This part carries two 5 A terminals through the roof of a transformer case. Datum: centre of the roof's outer face, x across, z up; mm.

- Roof: 2 thick, falling 1° from mid-depth to front and back, so that its underside drops from z -2 to -2.3 over the ends of the part. The case is split at mid-depth, and its halves close over the part from front and back. Opening 32 deep, 61 wide at front and back, 62.4 at mid-depth. Below it, rails reach in from x = ±32.8 to ±27.8 with tops at z -4.2; small ribs press up to -3.9.
- Terminals at x = ±21.5: brass bridges 10 x 12, feet at z 3.5. Tags 4.5 x 1, at y = ±5.5, are splayed under a floor 2 thick, where the leads are soldered on.
- Under each bridge: a square nut, 8 wide, from z 1.5 to 5.5, tightened to 2 N m.
- Clamp washers: 13 x 12, hanging to z 3.7.
- Cover: 60 x 31, rim at z 4.7; its middle floor, 25 wide, rests at z 7.5, held by an M3 insert, 4 x 5 without its knurl, set hot.

Flame class V-0. 50,000 a year; no side cores.

Soldering beside the plastic and a twisting nut point to PBT-GF30 V0, injection moulded.

The deck is 60.5 × 31.5 mm and stands 4.5 mm above the roof. Each terminal has a seat 1 mm deep, with an 8.2 mm square pocket 2.2 mm deeper for the nut. The nut sits 2 mm into that pocket. Slots for the tags open two sides of the pocket, so the other two take the 2 N m: 2,000 / (2 × 2.7) = 370 N each on 8 mm², or 46 MPa on average and twice that, 93 MPa, at the nut's corners. PBT-GF30 breaks at some 120 MPa, so the pocket holds.

A barrier 3 mm high between the terminals carries the cover's floor and lengthens the surface path. Its boss has a 4 mm hole, 6 mm deep, for the insert.

A brim 1.7 mm thick sits between roof and rails, so the block needs no screws. Wedges at the ends fill the roof's leaning opening. The block is hollow from below with 2 mm walls, and nothing needs a side core.

The part in CadQuery (millimetres):

```python
"""Terminal block. Here z = 0 is the deck, 4.5 mm above the brief's datum on the roof."""

from math import radians, tan
import cadquery as cq

DRAFT = 1
WALL = 2
INSIDE_R = 0.6
RIB = 1.2
PLAY = 0.1
BLOCK = (60.5, 31.5)
BLOCK_R = 1
BLOCK_EDGE_R = 0.5
BARRIER, BARRIER_HIGH = (25, 27.5), 3
BRIM = 2.3
BRIM_T = 1.7
BRIM_Z = -8.5
NOTCH_DRAFT = 2.5  # the ends of the roof's opening lean so that the mould can shut there
INSERT_D = 4
INSERT_HOLE = 6
INSERT_BOSS = 7.5
TERMINAL_PITCH = 43
TERMINAL_W = 10
TERMINAL_L = 12
SEAT_DEEP, SEAT_PLAY = 1, 0.3  # the pocket in which a terminal stands
TAG_W = 4.5
TAG_R = 0.5
TAG_PLAY = 0.3
M5_CLEAR = 5.3
M5_AF = 8
TRAP_DEEP = 2.2
TRAP_FLOOR = 1.5
SADDLE_T = 1
SADDLE_R = 0.5
SADDLE_W = TERMINAL_W + 2 * (SADDLE_R + SADDLE_T)
SEAT, TRAP = (SADDLE_W + 2 * SEAT_PLAY, TERMINAL_L + 2 * TAG_PLAY), (M5_AF + 2 * PLAY, M5_AF + 2 * PLAY)
TERMINALS = [(i * TERMINAL_PITCH / 2, 0) for i in (-1, 1)]


def plan(size, grow=0, radius=0):
    """A rectangle of that size and corner radius, grown all round."""
    sketch = cq.Sketch().rect(size[0] + 2 * grow, size[1] + 2 * grow)
    if radius:
        sketch = sketch.vertices().fillet(radius + grow).reset()
    return sketch


def drafted(size, z0, z1, grow=0, radius=0):
    """The plan at z0 extruded to z1; it narrows on its way up, or widens on its way down."""
    widening = max(z0 - z1, 0) * tan(radians(DRAFT))
    return (
        cq.Workplane("XY", origin=(0, 0, min(z0, z1)))
        .placeSketch(plan(size, grow + widening, radius))
        .extrude(abs(z1 - z0), taper=DRAFT)
    )


def block_room():
    """The hollow under the deck and the barrier."""
    return (
        drafted(BLOCK, -WALL, BRIM_Z, -WALL)
        .union(drafted(BARRIER, -WALL, BARRIER_HIGH - WALL, -WALL))
        .edges("not <Z")
        .fillet(INSIDE_R)
    )


def at_terminals(size, deep, grow=0):
    """A block at each terminal, from the deck down."""
    return (
        cq.Workplane("XY")
        .pushPoints(TERMINALS)
        .rect(size[0] + 2 * grow, size[1] + 2 * grow)
        .extrude(-deep)
    )


block = drafted(BLOCK, 0, BRIM_Z, radius=BLOCK_R).faces(">Z").edges().fillet(BLOCK_EDGE_R)
block = block.union(drafted(BARRIER, 0, BARRIER_HIGH, radius=BLOCK_R))

# Brim, clamped between the roof and the rails of the case
block = block.union(
    cq.Workplane("XY", origin=(0, 0, BRIM_Z)).placeSketch(plan(BLOCK, BRIM, BLOCK_R)).extrude(BRIM_T)
)

# A wedge at each end fills the roof's opening, flush with the roof
wedge_y = BLOCK[1] / 2 - BLOCK_R
wedge_mid = BLOCK[0] / 2 + PLAY + BLOCK[1] / 2 * tan(radians(NOTCH_DRAFT))
wedge_end = wedge_mid - wedge_y * tan(radians(NOTCH_DRAFT))
block = block.union(
    cq.Workplane("XY", origin=(0, 0, BRIM_Z + BRIM_T))
    .polyline([
        (wedge_mid, 0),
        (wedge_end, wedge_y),
        (-wedge_end, wedge_y),
        (-wedge_mid, 0),
        (-wedge_end, -wedge_y),
        (wedge_end, -wedge_y),
    ])
    .close()
    .extrude(WALL + PLAY)
)
block = block.cut(block_room())

# Boss for the insert
boss_high = INSERT_HOLE + RIB - WALL
boss = cq.Solid.makeCone(
    INSERT_BOSS / 2,
    INSERT_BOSS / 2 - boss_high * tan(radians(DRAFT)),
    boss_high,
    cq.Vector(0, 0, BARRIER_HIGH - WALL),
    cq.Vector(0, 0, -1),
)
block = block.union(cq.Workplane(obj=boss))
block = block.cut(
    cq.Workplane("XY", origin=(0, 0, BARRIER_HIGH)).circle(INSERT_D / 2).extrude(-INSERT_HOLE)
)

# Seats for the terminals, each over a square nut trap with a slot for a tag at each side
block = (
    block.union(at_terminals(SEAT, SEAT_DEEP + WALL, RIB))
    .union(at_terminals(TRAP, SEAT_DEEP + TRAP_DEEP + TRAP_FLOOR, RIB))
    .cut(at_terminals(SEAT, SEAT_DEEP))
    .cut(at_terminals(TRAP, SEAT_DEEP + TRAP_DEEP))
)
tag_slots = (
    cq.Workplane("XY")
    .pushPoints([(x, side * (SEAT[1] + TRAP[1]) / 4) for x, _ in TERMINALS for side in (-1, 1)])
    .rect(TAG_W + 2 * TAG_R, (SEAT[1] - TRAP[1]) / 2)
    .extrude(BRIM_Z)
)
screw_holes = cq.Workplane("XY").pushPoints(TERMINALS).circle(M5_CLEAR / 2 + PLAY).extrude(BRIM_Z)

result = block.cut(tag_slots).cut(screw_holes)
```
